Design the hub that joins a robot's drive wheel tyre to its gearbox. All distances are from the gearbox's output face, positive outward.

The output has a 40 mm pilot and the ISO 9409-1-31.5-7-M5 pattern: seven M5 threads and one 5 mm pin hole, evenly spaced on 31.5 mm. The pin's 4 mm shank is to be pressed into the hub. The gearbox's fixed nose, 64 mm across, ends at -6. Screw heads on the swing arm behind it reach -17, and the robot's cover stands at +46.

The tyre is a bonded polyurethane band, bore 126 mm and 40 mm wide, with its middle at +9. It carries 510 N. The gearbox can peak at 54 Nm. Dry floors indoors; 400 a year.

Tyre seat and pilot must run true to each other, so this is a turned part, with both cut in one chucking. 6061 is light and strong enough here.

The rim is 126 mm outside, 40 wide and 6 thick, and runs from -11 to +29. That puts it back over the gearbox's nose, so the inner side is dished to 114 mm. The dish's floor at -2.5 clears the nose by 3.5 mm.

A recess 40 mm across and 2.5 deep sits on the pilot. Under the screws the web is 8 mm thick. Seven M5 at about 7 kN hold 7 x 7,000 x 0.15 x 0.0158 = 116 Nm by friction, twice the peak, so the pin only sets the angle. Its hole is 0.02 mm under the shank for the press fit.

The outer side is dished 21 mm deep as well. That saves about 0.6 kg of unsprung mass and gives a key room to reach the screws.

The part in build123d (millimetres):

```python
"""Wheel hub. The gearbox's output face lies at z = 44, and z points outward."""

import math
from build123d import *

WHEEL_D, WHEEL_W, TYRE_T, WHEEL_Y = 150, 40, 12, 252
SWING_Y = 199
GEARBOX_FACE = 44
HUB_PILOT, HUB_CIRCLE, HUB_PIN, HUB_WEB = 40, 31.5, 5, 8  # ISO 9409-1-31.5-7-M5
DOWEL_TIGHT = 0.02
PIN_SHANK = {4: 3, 5: 4, 6: 4}
CLEAR = {2: 2.4, 3: 3.4, 4: 4.5, 5: 5.5, 6: 6.6, 8: 9, 10: 11}  # clearance holes, ISO 273 medium


def circle_points(d, count, start=0):
    return [(d / 2 * math.cos(a), d / 2 * math.sin(a)) for a in (math.radians(start + 360 * k / count) for k in range(count))]


def profile(*points):
    """Half the section of a round piece; each point is (diameter, z) or (diameter, z, chamfer)."""
    plain, outline = [Vector(p[0] / 2, p[1]) for p in points], []
    for k, p in enumerate(points):
        here, around = plain[k], (plain[k - 1], plain[(k + 1) % len(plain)])
        outline += [here + (q - here).normalized() * p[2] for q in around] if len(p) > 2 else [here]
    with BuildSketch(Plane.XZ) as section:
        Polygon(*outline, align=None)
    return section.sketch


def holes(points, d, z0, z1, frame=Location()):
    """Holes of diameter d from z0 to z1, in the piece being built."""
    with Locations(*[frame * Pos(x, y, (z0 + z1) / 2) for x, y in points]):
        Cylinder(d / 2, abs(z1 - z0), mode=Mode.SUBTRACT)


HUB_HOLES = circle_points(HUB_CIRCLE, 8)[1:]
HUB_DOWEL = [(HUB_CIRCLE / 2, 0)]
RIM_D, RIM_Z = WHEEL_D - 2 * TYRE_T, WHEEL_Y - WHEEL_W / 2 - SWING_Y

top, web = RIM_Z + WHEEL_W, GEARBOX_FACE + HUB_WEB
with BuildPart() as hub:
    revolve(profile((RIM_D - 12, RIM_Z, 0.5), (RIM_D, RIM_Z, 1), (RIM_D, top, 1), (RIM_D - 12, top, 0.5), (RIM_D - 12, web), (16, web), (16, GEARBOX_FACE),
                    (HUB_PILOT, GEARBOX_FACE), (HUB_PILOT, GEARBOX_FACE - 2.5, 0.5), (RIM_D - 12, GEARBOX_FACE - 2.5)), Axis.Z)
    holes(HUB_HOLES, CLEAR[5], GEARBOX_FACE, web)
    holes(HUB_DOWEL, PIN_SHANK[HUB_PIN] - DOWEL_TIGHT, GEARBOX_FACE, web)

result = hub.part
```
